The glove's five air tubes end in a plug, and this is its airtight middle. The user pushes it into the control box daily, at times upside down.

The box has five sockets in a row, 6.6 mm bore at 8 mm pitch, with a 1.5 mm lead-in. A keyway sits 21.8 mm to one side of the middle socket; the panel is plain on the other side. Seals are stock O-rings, 4 x 1.5 mm. On the other face come five tubes, 6 x 4 mm polyurethane, at the same pitch.

A separate grip holds the piece. It is 48.8 mm wide and 11.8 high inside, with a front wall 1.6 mm thick and an opening in it of 46.4 x 8.8 mm. Ribs 2.05 mm behind that wall keep the piece forward. At 180 kPa the sockets push back with 31 N, which the grip takes up. Annual need: 10,000.

Five separate fittings would each need lining up, so all ports stand on one plate, moulded in acetal. The plate is 48 x 11 mm and 1.6 thick and drops between the grip's front wall and ribs. A step of 46 x 8.4 mm fills the opening in front.

Each spigot is 6.35 mm and 9 mm long. Its groove is 4.3 mm across, so in a 6.6 mm socket the 1.5 mm cord has 1.15 mm of room and is squeezed by about a fifth. The tubes go on barbs with a 4.7 mm ridge.

The key is 10.5 mm long, 1.5 mm more than the spigots. Upside down, it meets the plain panel before any spigot enters.

The mould parts on the ports' axes, with a slide on each side for the bores. The parting line therefore crosses the seal grooves, and flash there has to be kept down.

The model, in CadQuery:

```python
"""Plug core. Five barbs for the tubes, five spigots with O-rings for the control box, and a key so that it fits one way only."""

import cadquery as cq

DRAFT = 0.7
TUBE_BORE = 4
TUBE_BARB_BORE = 2.2
TUBE_BARB = {"bore": TUBE_BORE, "shank": 4.2, "ridge": 4.7, "length": 7.5, "cone": 3}
DIGITS = ("Thumb", "Index", "Middle", "Ring", "Little")
PLUG_WALL = 1.6
PORT_PITCH, SPIGOT_DIAMETER, SPIGOT_LENGTH, SPIGOT_LEAD = 8, 6.35, 9, 0.8
SEAL_GROOVE = 2
SEAL_AT = 5.5
GROOVE_DIAMETER = 4.3
PLATE_SIZE, STEP_SIZE = (48, 11), (46, 8.4)
KEY_AT, KEY_SIZE = 21.8, (SPIGOT_LENGTH + 1.5, 1.8, 5)  # clear of the sockets; turned over, it meets the box before a spigot enters


def barb(size, root, way=1):
    """Outline (x, radius) of a barb from its root at x to its tip; it points that way along X."""
    ridge, tip = root + way * (size["length"] - size["cone"]), root + way * size["length"]
    return [(root, size["shank"] / 2), (ridge, size["shank"] / 2), (ridge, size["ridge"] / 2), (tip, size["bore"] / 2 - 0.1)]


def turned(outline):
    """A round piece about X from its half section."""
    return cq.Workplane("XY").polyline(outline).close().revolve(360, (0, 0, 0), (1, 0, 0))


def port_way():
    """Half section of the air way through one port; it narrows toward the plate, for draft."""
    return [(PLUG_WALL + TUBE_BARB["length"], TUBE_BARB_BORE / 2), (0, TUBE_BARB_BORE / 2 - 0.1), (-PLUG_WALL - SPIGOT_LENGTH, TUBE_BARB_BORE / 2)]


tip, spigot, groove, seal = -PLUG_WALL - SPIGOT_LENGTH, SPIGOT_DIAMETER / 2, GROOVE_DIAMETER / 2, -PLUG_WALL - SEAL_AT
front, back = seal - SEAL_GROOVE / 2, seal + SEAL_GROOVE / 2
port = turned([(tip, spigot - SPIGOT_LEAD / 2), (tip + SPIGOT_LEAD, spigot), (front, spigot), (front, groove), (back, groove), (back, spigot),
               (0, spigot), *barb(TUBE_BARB, PLUG_WALL), *port_way()])

# The drafted plate, step and key narrow both ways from the middle plane
plate = cq.Workplane("XY").center(PLUG_WALL / 2, 0).rect(PLUG_WALL, PLATE_SIZE[0]).extrude(PLATE_SIZE[1] / 2, taper=DRAFT)
step = cq.Workplane("XY").center(-PLUG_WALL / 2 + 0.1, 0).rect(PLUG_WALL + 0.2, STEP_SIZE[0]).extrude(STEP_SIZE[1] / 2, taper=DRAFT)
key_length = PLUG_WALL + KEY_SIZE[0]
key = cq.Workplane("XY").center(-key_length / 2, KEY_AT).rect(key_length, KEY_SIZE[1]).extrude(KEY_SIZE[2] / 2, taper=DRAFT)
core = plate.union(step).union(key).mirror("XY", union=True)

holes = (
    cq.Workplane("YZ", origin=(-2 * PLUG_WALL, 0, 0))
    .rarray(PORT_PITCH, 1, len(DIGITS), 1)
    .circle(TUBE_BORE / 2 - 0.4)
    .extrude(4 * PLUG_WALL)
)
core = core.cut(holes)
for i in range(len(DIGITS)):
    core = core.union(port.translate((0, (i - (len(DIGITS) - 1) / 2) * PORT_PITCH, 0)))

result = core
```
